One design of idler is wanted for two places in a gripper head; with one in each, that makes 300 a year. All gears have module 0.8 and a 20° pressure angle.

- Swing drive: it links two tempered steel gears of 62 teeth, each 34 mm from its axle. Tooth load about 100 N at peak, back and forth through less than two turns.
- Grip drive: it links two brass gears of 37 teeth, each 24 mm from its axle, lightly loaded.
- Axle: fixed, 5.98 mm in diameter, with 5.2 mm between its shoulder and the part that closes its end.
- The swing drive sets where a plate is put down, so play must be small.
- Greased, indoors.

The distances settle the tooth count: 2 x 34 / 0.8 - 62 = 23, and 2 x 24 / 0.8 - 37 = 23. One gear therefore fits both places.

On a 6 mm axle I choose a 686 ball bearing, 13 mm outside and 5 mm wide, which leaves 0.2 mm of float. The gear is as wide as the bearing. Its root circle is 16.4 mm, so 1.7 mm of rim remains round the seat, nearly the height of a tooth. The bearing is pressed in.

Phosphor bronze runs well on tempered steel with little grease. A tooth at 100 N sees about 100 / (5 x 0.8 x 0.33) = 76 MPa, which bronze bears.

The blank is turned and bored, then hobbed. Each tooth is only 0.015 mm thinner than nominal, to keep play small.

The part in FreeCAD (millimetres):

```python
"""Idler gear. On a 686 bearing."""

import math
import FreeCAD as App
import Part
from FreeCAD import Vector

MODULE = 0.8
BACKLASH = 0.015
IDLER_TEETH = 23
LEAD_IN, BEARING_FIT = 0.3, 0.01


def polar(radius, angle):
    return radius * math.cos(math.radians(angle)), radius * math.sin(math.radians(angle))


def ream(z, d, depth):
    """An H7 hole or seat with its lead-in, down from height z."""
    hole = Part.makeCylinder(d / 2, depth - LEAD_IN, Vector(0, 0, z - depth))
    lead_in = Part.makeCone(d / 2, d / 2 + LEAD_IN, LEAD_IN, Vector(0, 0, z - LEAD_IN))
    return hole.fuse(lead_in)


def bearing_seat(z, d, depth):
    """N7 for a bearing's outer ring."""
    return ream(z, d - BEARING_FIT, depth)


def teeth(count, backlash=BACKLASH):
    """An involute gear's outline, 20 degrees, with a tooth on +x."""
    pitch = MODULE * count / 2
    base, tip, root = pitch * math.cos(math.radians(20)), pitch + MODULE, pitch - 1.25 * MODULE
    involute = lambda r: math.tan(a := math.acos(min(base / r, 1))) - a
    half = lambda r: math.degrees((math.pi * MODULE / 2 - backlash) / (2 * pitch) + involute(pitch) - involute(r))
    flank = [root + (tip - root) * k / 4 for k in range(5)]
    points = [Vector(*polar(r, 360 * k / count + s * half(r)), 0) for k in range(count) for s in (-1, 1) for r in flank[::-s]]
    return Part.Face(Part.makePolygon(points + points[:1]))


BEARINGS = {"684": (4, 9, 4), "685": (5, 11, 5), "686": (6, 13, 5), "696": (6, 15, 5), "6704": (20, 27, 4), "6802": (15, 24, 5)}

_, outside, width = BEARINGS["686"]
gear = teeth(IDLER_TEETH).extrude(Vector(0, 0, width))
gear = gear.cut(bearing_seat(width, outside, width))

result = gear
Part.show(result)
```
